Finished pizzas leave an oven's belt and slide onto a tray at the end of the conveyor. Design that tray. It must lift off for washing without tools.

The datum is the outer top edge of the conveyor's cross tube; x points away from the oven.
- The tube is 31.75 mm wide, 50.8 mm high and 517.6 mm long, with 3 mm corners.
- The side rails stick out 3 mm past the tube's outer face. Their inner faces are 258.8 mm either side of the middle.
- The belt's surface is 3.4 mm above the tube. Behind the tube, moving parts start 34.5 mm from the datum.
- The counter leaves 300 mm beyond the tube.

Pizzas are up to 457 mm across and must not run off the end. The tray has to bear 30 N, even at its outer edge. One at each end of the oven, 1,200 a year.

With no tools allowed, the tray holds itself by its own weight. A hook goes over the tube and drops 8 mm behind it, and two side skirts reach down the tube's outer face. The load tips the tray outward, which pulls the hook tight and presses the skirts' heels on the tube. With 30 N at the edge, the hook takes about 30 × 190 / 38 = 150 N over its 436 mm width, which is light. Raising the outer lip tilts the tray free.

It is cut and bent from 1.21 mm grade 304 stainless. The heels end 46.8 mm down, just above the tube's lower corner. From there the skirts taper to almost nothing at the outer end. They lean in by 5°, so they find their way between the rails and seat with 0.6 mm of play each side.

The surface lies 2 mm below the belt, so pizzas slide down onto it. It reaches 190 mm, and a 17 mm lip stops them. A full-size pizza still rests partly over the belt, and staff lift it off. The corners of the lip, the hook and the heels are rounded to 3 mm for the hands.

CAD program (FreeCAD, mm):

```python
"""End tray. It hooks behind the tube, and the heels of its skirts bear on the tube's face between the rails' noses."""

import math
import FreeCAD as App
import Part
from FreeCAD import Vector

HEAVY = 1.21
FRAME_W = 520
RAIL_H = 50.8
TUBE_W = 31.75
TRAY_L, TRAY_LIP, TRAY_NOTCH, TRAY_TIP = 190, 17, 42, 6  # blunt tip of the taper
TRAY_HOOK, SKIRT_LEAN = 8, 5  # a hook that lets the tray tilt off, and skirts that lean in to find their seat
HOOK_PLAY = 0.4
SKIRT_PLAY = 0.6
WEB_Y = FRAME_W / 2 - HEAVY
CORNER = 3


def prism(section, run):
    return Part.Face(Part.makePolygon(section + section[:1])).extrude(run)


def fillet(shape, radius, *middles):
    """Round the edges that have these midpoints."""
    edges = [min(shape.Edges, key=lambda e: e.CenterOfMass.distanceToPoint(m)) for m in middles]
    return shape.makeFillet(radius, edges)


def flange(section, run, t):
    """A flange with one bend; its section runs out along the outside of the bend and back along the inside."""
    fold = prism(section, run)
    for corner, radius in ((section[1], 2 * t), (section[4], t)):  # outside, then inside
        fold = fillet(fold, radius, corner + run * 0.5)
    return fold


t = HEAVY
half, skirt = WEB_Y - HEAVY - SKIRT_PLAY, RAIL_H - 4
lean = math.radians(SKIRT_LEAN)

# the tray's floor, with open corners
floor_l, floor_w = TRAY_L - 2 * t - HOOK_PLAY, 2 * half - 4 * t
floor = Part.makeBox(floor_l, floor_w, t, Vector(HOOK_PLAY, -floor_w / 2, 0))

lip = flange([
    Vector(TRAY_L - 3 * t, -floor_w / 2, 0),
    Vector(TRAY_L, -floor_w / 2, 0),
    Vector(TRAY_L, -floor_w / 2, TRAY_LIP),
    Vector(TRAY_L - t, -floor_w / 2, TRAY_LIP),
    Vector(TRAY_L - t, -floor_w / 2, t),
    Vector(TRAY_L - 3 * t, -floor_w / 2, t),
], Vector(0, floor_w, 0), t)
lip = fillet(
    lip,
    CORNER,
    Vector(TRAY_L - t / 2, -floor_w / 2, TRAY_LIP),
    Vector(TRAY_L - t / 2, floor_w / 2, TRAY_LIP),
)

heel_y = half - skirt * math.tan(lean)
side = flange([
    Vector(HOOK_PLAY, half - 3 * t, t),
    Vector(HOOK_PLAY, half + t * math.tan(math.pi / 4 + lean / 2), t),
    Vector(HOOK_PLAY, heel_y + t * math.cos(lean), -skirt - t * math.sin(lean)),
    Vector(HOOK_PLAY, heel_y, -skirt),
    Vector(HOOK_PLAY, half, 0),
    Vector(HOOK_PLAY, half - 3 * t, 0),
], Vector(floor_l, 0, 0), t)
side = fillet(
    side,
    CORNER,
    Vector(HOOK_PLAY, heel_y + t / 2 * math.cos(lean), -skirt - t / 2 * math.sin(lean)),
)

# the tongue over the tube, and its hook
hook_x, hook_w = -TUBE_W - HOOK_PLAY, FRAME_W - 2 * TRAY_NOTCH
tongue = Part.makeBox(1 - hook_x - 2 * t, hook_w, t, Vector(hook_x + 2 * t, -hook_w / 2, 0))
hook = flange([
    Vector(hook_x + 3 * t, -hook_w / 2, t),
    Vector(hook_x - t, -hook_w / 2, t),
    Vector(hook_x - t, -hook_w / 2, -TRAY_HOOK),
    Vector(hook_x, -hook_w / 2, -TRAY_HOOK),
    Vector(hook_x, -hook_w / 2, 0),
    Vector(hook_x + 3 * t, -hook_w / 2, 0),
], Vector(0, hook_w, 0), t)
hook = fillet(
    hook,
    CORNER,
    Vector(hook_x - t / 2, -hook_w / 2, -TRAY_HOOK),
    Vector(hook_x - t / 2, hook_w / 2, -TRAY_HOOK),
)

# the skirts taper
taper = prism([
    Vector(4, -FRAME_W / 2, -RAIL_H),
    Vector(TRAY_L, -FRAME_W / 2, -RAIL_H),
    Vector(TRAY_L, -FRAME_W / 2, 2 - TRAY_TIP),
    Vector(4, -FRAME_W / 2, -skirt),
], Vector(0, FRAME_W, 0))

other_side = side.mirror(Vector(0, 0, 0), Vector(0, 1, 0))
result = floor.multiFuse([lip, side, other_side, tongue, hook]).cut(taper).removeSplitter()
Part.show(result)
```
